A floor track for a travelling robot rests on two parallel side members per section. This is the side member of the longer section.

- Length between the two end plates that are welded to it: 6000 mm.
- End plates are 250 high, flush with its top and underside. Their bolts leave 170 mm for its width.
- Cross members, 100 high, are welded to its inner face, their tops 120 above its underside. Feet are welded to its outer face, at most 820 apart.
- A rail seat bar lies on top in a bed of resin. It has 29 clearance holes for M8, the first 60 from the end, then every 210, on a line 27 mm inboard of the member's middle.
- Load: 25 kN from the rail at any point; sag between feet under 0.05 mm.
- Indoors, ceramic dust.
- 80 a year.

The member needs stiffness between feet, and flat sides to weld to. A 150 x 250 x 8 hollow section in S235 gives both, and fits the 170 mm between the bolts. An open I-section would leave the feet and cross members only flange edges to meet.

With a second moment of about 50 × 10⁶ mm⁴, 25 kN in the middle of 820 mm causes a bending sag of 0.027 mm. On so short a span shear counts too: over about 3800 mm² of side walls it adds 0.017 mm. Together that is 0.044 mm, just under the 0.05 mm allowed. Bending stress is near 13 MPa, so stiffness decides the section, not strength.

It is sawn to 6000 mm. The only other feature is the row of 29 M8 threads, tapped through the 8 mm top wall, 27 mm inboard of the middle. They are tapped after welding, in one line, because weld shrinkage would move holes made earlier. The top isn't machined: the resin under the seat bar takes up the bow and twist of the rolled section.

The part in CadQuery (millimetres):

```python
"""Long beam; x runs from one end, y = z = 0 is the middle of its section, and -y is inboard."""

import cadquery as cq


def box_section(wide, high, wall, length):
    """EN 10219 hollow section along x."""
    along = (False, True, True)
    bore = (
        cq.Workplane("XY")
        .box(length, wide - 2 * wall, high - 2 * wall, centered=along)
        .edges("|X")
        .fillet(wall)
    )
    return (
        cq.Workplane("XY")
        .box(length, wide, high, centered=along)
        .edges("|X")
        .fillet(2 * wall)
        .cut(bore)
    )


BEAM = (150, 250, 8)
BEAM_Y = 395
SEAT_SCREW_PITCH = 210
SEAT_SCREW_Y = 368

length = 6000
gaps = length // SEAT_SCREW_PITCH

beam = box_section(*BEAM, length)

# M8 tapped through the top wall
seat_holes = (
    cq.Workplane("XY", origin=(length / 2, SEAT_SCREW_Y - BEAM_Y, BEAM[1] / 2 + 0.5))
    .rarray(SEAT_SCREW_PITCH, 1, gaps + 1, 1)
    .circle(8 / 2)
    .extrude(-(BEAM[2] + 1))
)

result = beam.cut(seat_holes)
```
